A bearing box is bolted under a short welded pedestal, which hangs from a cart's side beam. This part closes the pedestal at each end and helps carry the wheel's load up into the beam.

- Below: a base plate 420 mm long and 100 mm wide.
- Above: the beam's level underside, 100 mm wide with its edges rounded to 20 mm, 108 mm over the base plate's top.
- Between them, along the middle, stands a 12 mm web. Its ends lean outward by 25 degrees from plumb, and the part lies against them.
- The part's outer face meets the base plate's top at the plate's end.
- Load on the whole pedestal: 58 kN upward, pressed against the base plate by the bearing box's foot.
- All edges are welded, then painted.
- We need 480 a year.

With two parallel surfaces and a leaning web end between them, the part comes out as a short length of flat bar with both cuts mitred at 25 degrees. The saw makes it in two cuts from 100 x 12 mm S355 flat; the bar's width already matches base plate and beam.

The length along the slope is 108 / cos 25° = 119 mm, so both cut faces lie flat on their neighbours. The beam's rounded edges leave a groove at each side, which the weld fills.

If the two ends carried everything and the web nothing, each would take 29 kN / cos 25° = 32 kN over 1,200 mm², or 27 MPa. The 12 mm thickness also equals the web's, which suits the fillet welds between them. Leaning outward, the ends spread the load over a longer piece of the beam than the base plate covers.

CAD program (CadQuery, mm):

```python
"""Seat end. Drawn with the bar plumb and the middle of its lower cut at the origin; in the pedestal it leans 25 degrees toward +x, its outer side, which brings both cuts level."""

import math
import cadquery as cq

THICK = 20
PLATE = 12
HEIGHT = 700  # deck over the rail top
TREAD_D, FLANGE_D = 500, 540
RAIL_Z = (FLANGE_D - TREAD_D) / 2
AXLE_Z = FLANGE_D / 2
DECK_Z = RAIL_Z + HEIGHT
UNDER = DECK_Z - THICK
BEAM = (100, 180, 12, 20)
BEAM_Z = UNDER - BEAM[1]
SEAT_W = 100
SEAT_OVER = 130
SEAT_FLARE = 25
SEAT_Z = AXLE_Z + SEAT_OVER
SEAT_H = BEAM_Z - SEAT_Z - PLATE


def tan(degrees):
    return math.tan(math.radians(degrees))


SEAT_END_L = SEAT_H / math.cos(math.radians(SEAT_FLARE))

skew = PLATE / 2 * tan(SEAT_FLARE)
bar = (
    cq.Workplane("XZ")
    .polyline([
        (-PLATE / 2, -skew),
        (PLATE / 2, skew),
        (PLATE / 2, SEAT_END_L + skew),
        (-PLATE / 2, SEAT_END_L - skew),
    ])
    .close()
    .extrude(SEAT_W / 2, both=True)
)

result = bar
```
